The base of a bench gel electrophoresis unit needs an earthed part that closes it below and behind and carries the electrics. Datum: centre of the shell's rim; x rearward, y left, z up, in mm.

- Shell: inside x −143.9 to 139, 213 wide; M3 inserts at x −52/20/92, y ±98, z 1.2; rear opening 116 wide, 42 high.
- M3 standoffs, 4.2 across: converter x −126.2/−81.8, y −86.9/−17.1; output board x −128.5/−73.5, y −4.5/98.5; lamp x −24/64, y ±57.
- Behind, at z 24: snap-in inlet 27 × 31 at y −10, switch 12.7 × 19 at y −44; jack, 8 across, at y 42.
- M4 earth stud at x 122, y 24; cables tied down at x −46/86, y ±44.

Four glued feet carry 3.5 kg × 9.81 + 30 N = 64 N. The output board sheds 30 / 0.85 − 30 = 5 W. Yearly: 1,500.

Floor and rear panel are one sheet of galvanised steel with a single bend, so one stud earths both. Steel also holds the clinched standoffs. Laser cutting makes all the openings in the flat and needs no die at 1,500 a year.

The sheet is 1.2 mm thick, which fills the height left under the inserts. The floor is 281.5 × 211 mm and drops inside the shell's rim. The panel stands 45 mm high, so it laps 3 mm above the shell's opening.

The inlet and switch cut-outs are 0.2 mm over the bodies, so that these enter and their barbs still catch. The lowest cut-out starts 8.4 mm up, 6 mm clear of the bend, and its edge stays flat.

Twelve slots of 36 × 3 mm let air in under the warm output board; two of 31 × 3 mm pierce the panel. At 3 mm wide they keep fingers out. The floor under the mains converter has no vents. At each tie point, two slots leave a 4 mm bar for the cable tie to pass round.

The part in FreeCAD (millimetres):

```python
"""Chassis."""

import math

import FreeCAD as App
import Part
from FreeCAD import Vector


def grid(xs, ys):
    return [(x, y) for x in xs for y in ys]


def both(value, about=0):
    return about - value, about + value


SADDLE_X = 20
BASE_SCREWS = grid((SADDLE_X, *both(72, SADDLE_X)), both(98))
SHEET_T = 1.2
CHASSIS_W = 211
FLANGE_H = 45
BEND_R = 1.2
STANDOFF_D = 4.2
CHASSIS_FRONT, CHASSIS_REAR = -143.5, 138
# x along the width, y up, z out of the rear
REAR = App.Placement(Vector(CHASSIS_REAR, 0, 0), App.Rotation(Vector(1, 1, 1), 120))
INLET_AT = (-10, 24)
INLET_L = 27
INLET_W = 31
ROCKER_AT = (-44, 24)
ROCKER_L = 19
ROCKER_W = 12.7
JACK_AT = (42, 24)
STUD_AT = (122, 24)
CONVERTER_AT = (-104, -52)
CONVERTER_SCREWS = grid(both(22.2), both(34.9))
OUTPUT_AT = (-101, 47)
OUTPUT_SCREWS = grid(both(27.5), both(51.5))
LED_SCREWS = grid(both(44), both(57))
TIES = grid(both(66, SADDLE_X), both(44))
VENTS, VENT_L, VENT_W = grid((OUTPUT_AT[0],), range(-5, 84, 8)), 36, 3


def shifted(points, by):
    return [(x + by[0], y + by[1]) for x, y in points]


STANDOFFS = shifted(CONVERTER_SCREWS, CONVERTER_AT) + shifted(OUTPUT_SCREWS, OUTPUT_AT) + shifted(LED_SCREWS, (SADDLE_X, 0))


def circle(at, radius):
    edge = Part.Circle(Vector(*at, 0), Vector(0, 0, 1), radius).toShape()
    return Part.Face(Part.Wire([edge]))


def rectangle(at, length, width):
    x0, x1 = both(length / 2, at[0])
    y0, y1 = both(width / 2, at[1])
    corners = [Vector(x0, y0, 0), Vector(x1, y0, 0), Vector(x1, y1, 0), Vector(x0, y1, 0)]
    return Part.Face(Part.makePolygon(corners + corners[:1]))


def slot(at, length, width, rotation=0):
    x0, x1 = both((length - width) / 2, at[0])
    y0, y1 = both(width / 2, at[1])
    r = width / 2
    wire = Part.Wire([
        Part.LineSegment(Vector(x0, y0, 0), Vector(x1, y0, 0)).toShape(),
        Part.Arc(Vector(x1, y0, 0), Vector(x1 + r, at[1], 0), Vector(x1, y1, 0)).toShape(),
        Part.LineSegment(Vector(x1, y1, 0), Vector(x0, y1, 0)).toShape(),
        Part.Arc(Vector(x0, y1, 0), Vector(x0 - r, at[1], 0), Vector(x0, y0, 0)).toShape(),
    ])
    wire.rotate(Vector(*at, 0), Vector(0, 0, 1), rotation)
    return Part.Face(wire)


def floor_openings():
    faces = []
    for places, diameter in ((STANDOFFS, STANDOFF_D), (BASE_SCREWS, 3.6), ([STUD_AT], 4)):
        faces += [circle(at, diameter / 2) for at in places]
    faces += [slot(at, VENT_L, VENT_W) for at in VENTS]
    faces += [slot((x, y + dy), 6, 2) for x, y in TIES for dy in (-3, 3)]  # a cable tie passes round each bar
    return faces


def rear_openings():
    faces = [
        rectangle(INLET_AT, INLET_L + 0.2, INLET_W + 0.2),
        rectangle(ROCKER_AT, ROCKER_W + 0.2, ROCKER_L + 0.2),
        circle(JACK_AT, 4.1),
    ]
    faces += [slot((x, INLET_AT[1]), INLET_W, VENT_W, rotation=90) for x in both(3.5, 21)]
    return faces


def section_point(x, z):
    return Vector(x, -CHASSIS_W / 2, z)


inner = CHASSIS_REAR - SHEET_T
outer_r = BEND_R + SHEET_T
bend_x, bend_z = CHASSIS_REAR - outer_r, outer_r
diagonal = math.sqrt(0.5)

outer_start = section_point(bend_x, 0)
outer_mid = section_point(bend_x + outer_r * diagonal, bend_z - outer_r * diagonal)
outer_end = section_point(CHASSIS_REAR, bend_z)
inner_start = section_point(inner, bend_z)
inner_mid = section_point(bend_x + BEND_R * diagonal, bend_z - BEND_R * diagonal)
inner_end = section_point(bend_x, SHEET_T)
top_outer = section_point(CHASSIS_REAR, FLANGE_H)
top_inner = section_point(inner, FLANGE_H)
front_bottom = section_point(CHASSIS_FRONT, 0)
front_top = section_point(CHASSIS_FRONT, SHEET_T)

section = Part.Wire([
    Part.LineSegment(front_bottom, outer_start).toShape(),
    Part.Arc(outer_start, outer_mid, outer_end).toShape(),
    Part.LineSegment(outer_end, top_outer).toShape(),
    Part.LineSegment(top_outer, top_inner).toShape(),
    Part.LineSegment(top_inner, inner_start).toShape(),
    Part.Arc(inner_start, inner_mid, inner_end).toShape(),
    Part.LineSegment(inner_end, front_top).toShape(),
    Part.LineSegment(front_top, front_bottom).toShape(),
])
chassis = Part.Face(section).extrude(Vector(0, CHASSIS_W, 0))
chassis = chassis.cut([face.extrude(Vector(0, 0, SHEET_T)) for face in floor_openings()])
chassis = chassis.cut([
    face.extrude(Vector(0, 0, -SHEET_T)).transformed(REAR.toMatrix()) for face in rear_openings()
])

result = chassis
Part.show(result)
```
